Our mower drives on to a fixed plug to charge. Design the spring contact that touches one side of the plug; a second one, turned by 180°, serves the other side. Datum: the plug's centre line, x sideways, z out of the port from the seat that the contact lies on; mm.

- Plug: 41 wide, so its side is at x 20.5. Ribs guide it to within ±0.5 sideways. It reaches in past z 18.
- Fixing and current path: an M4 button-head screw into a brass insert at x 9.
- Two ribs on the seat, 12.8 apart, can stop it from turning. From x 20.8 outwards the plug's guide ribs stand on either side of the contact too, 12.4 apart at the seat and wider further out.
- Room: x 3 to 29, z up to 29. The two contacts must never touch.
- Current: 3 A at 20.5 V.

The plug slides in and out several times a day, in wet and dirty surroundings. Contacts are replaced from outside. 40,000 a year.

It must be spring and conductor at once, and phosphor bronze is both. It is stamped from 0.35 mm strip, formed, and nickel plated against the wet.

The strip is 12 mm wide and fits between the ribs on the seat with 0.4 mm on each side, and between the plug's guide ribs with 0.2 mm. Beside the 4.4 mm screw hole 7.6 × 0.35 = 2.7 mm² remain, so 3 A is about 1.1 A/mm².

The foot starts at x 4, which keeps the two contacts 8 mm apart. It then turns up by 98° into a 16 mm leaf that leans towards the plug and touches it at z 18. The tip flares outwards to x 26, so an off-centre plug pushes the leaf aside and doesn't catch its end.

If the plug sits 0.5 mm off, the leaf bends by that much more. Over 18 mm this adds about 90 MPa and 1.2 N, which spring bronze takes daily. The shape given is the working position, against the plug; the preload is still to be set by test. It must bend the leaf by more than 0.5 mm, since an off-centre plug moves that far away from the contact on its other side, and charging would stop.

The model, in FreeCAD:

```python
"""Charging contact. A leaf with a flared tip, drawn as it bears on the side of the dock's plug."""

import math

import FreeCAD as App
import Part
from FreeCAD import Vector

CLEAR_R = 2.2
CONTACT_T, CONTACT_W, CONTACT_BEND_R, CONTACT_START = 0.35, 12, 1.5, 4
CONTACT_LEGS, CONTACT_BENDS = (17.3, 16, 6), (98, -63)
CONTACT_X = 9


def along(heading):
    a = math.radians(heading)
    return Vector(math.cos(a), 0, math.sin(a))


def left(heading):
    return along(heading + 90)


# Centre line of the leaf, as points with the normal at each
heading = 0
point = Vector(CONTACT_START, -CONTACT_W / 2, CONTACT_T / 2)
line = [(point, left(heading))]
point = point + along(heading) * CONTACT_LEGS[0]
line.append((point, left(heading)))
for leg, angle in zip(CONTACT_LEGS[1:], CONTACT_BENDS):
    radius = math.copysign(CONTACT_BEND_R + CONTACT_T / 2, angle)
    centre = point + left(heading) * radius
    for turn in (angle / 2, angle):
        normal = left(heading + turn)
        point = centre - normal * radius
        line.append((point, normal))
    heading += angle
    point = point + along(heading) * leg
    line.append((point, left(heading)))

# Out along one side of the leaf and back along the other, with square ends
out = [point - normal * (CONTACT_T / 2) for point, normal in line]
back = [point + normal * (CONTACT_T / 2) for point, normal in reversed(line)]
edges = []
for p, q in ((out, back), (back, out)):
    edges.append(Part.LineSegment(p[0], p[1]).toShape())
    for i in range(1, len(p) - 1, 3):
        edges.append(Part.Arc(p[i], p[i + 1], p[i + 2]).toShape())
        edges.append(Part.LineSegment(p[i + 2], p[i + 3]).toShape())
    edges.append(Part.LineSegment(p[-1], q[0]).toShape())

profile = Part.Face(Part.Wire(edges))
contact = profile.extrude(Vector(0, CONTACT_W, 0))
contact = contact.cut(Part.makeCylinder(CLEAR_R, 4 * CONTACT_T, Vector(CONTACT_X, 0, -2 * CONTACT_T)))

result = contact
Part.show(result)
```
